A floor for up to 0.8 kg of payload lies in a drone's foam belly and has to carry it through 4 g, or 31 N. With y aft from the wing root's leading edge, it rests on three foam ribs at y -76, -15 and 35; two straps 16 mm wide pass beneath it at y -42 and 11 and close round the load. On top, two rubber strips 8 x 96 mm lie 19.2 mm each side of the centreline, centred on y -15, and a connector holder stands on two 4 mm pegs at y -76.5, 10 mm each side. Every millimetre of height is taken from the payload; 200 are needed a year.

Height is what this floor must save, so I use plywood only 2 mm thick, cut flat by laser.

- It measures 62 x 121.5 mm, which reaches over all three ribs, where it is glued.
- Two windows, 30 mm wide, lighten it between the ribs. The strips' inner edges lie 15.2 mm from the centreline and the windows end at 15, so the rubber keeps its full bed.
- The longest span is 61 mm. With the whole 31 N in its middle, the moment is 31 x 61 / 4 = 473 N mm. The 32 mm of wood beside the window gives 32 x 2² / 6 = 21 mm³, so 22 MPa, which birch plywood bears along the grain of its faces. Thin three-ply does not bear it across that grain, so the tray is cut with the face grain along y.
- The straps need no slots, since they run under the tray between the ribs and up past its edges.
- Two 4.2 mm holes leave 0.1 mm all round the pegs for glue.

The model, in CadQuery:

```python
"""Payload tray. Lies low in the belly, on three ribs; two straps pass under it between them."""

import cadquery as cq

SIDES = (1, -1)
GLUE_GAP = 0.2
PAYLOAD_TRAY_HALF = 31
PAYLOAD_TRAY_Y = (-84, 37.5)
PAYLOAD_TRAY_T = 2
PAYLOAD_RIBS_Y = (-76, -15, 35)
XT60_AT = (0, -76.5, 22)
HOLDER_PEG_X = 10
HOLDER_PEG_D = 4


def block(x0, x1, y0, y1, thickness, radius):
    """A flat piece on z = 0 with rounded corners."""
    return (
        cq.Workplane("XY")
        .center((x0 + x1) / 2, (y0 + y1) / 2)
        .rect(x1 - x0, y1 - y0)
        .extrude(thickness)
        .edges("|Z")
        .fillet(radius)
    )


HOLDER_PEGS = [(side * HOLDER_PEG_X, XT60_AT[1]) for side in SIDES]


def tray_windows(ribs):
    return [(-15, 15, a + 7, b - 7, 6) for a, b in zip(ribs, ribs[1:])]


result = block(-PAYLOAD_TRAY_HALF, PAYLOAD_TRAY_HALF, *PAYLOAD_TRAY_Y, PAYLOAD_TRAY_T, 5)

for x0, x1, y0, y1, r in tray_windows(PAYLOAD_RIBS_Y):
    result = result.cut(block(x0, x1, y0, y1, PAYLOAD_TRAY_T, r))

holes = (
    cq.Workplane("XY")
    .pushPoints(HOLDER_PEGS)
    .circle((HOLDER_PEG_D + GLUE_GAP) / 2)
    .extrude(PAYLOAD_TRAY_T)
)

result = result.cut(holes)
```
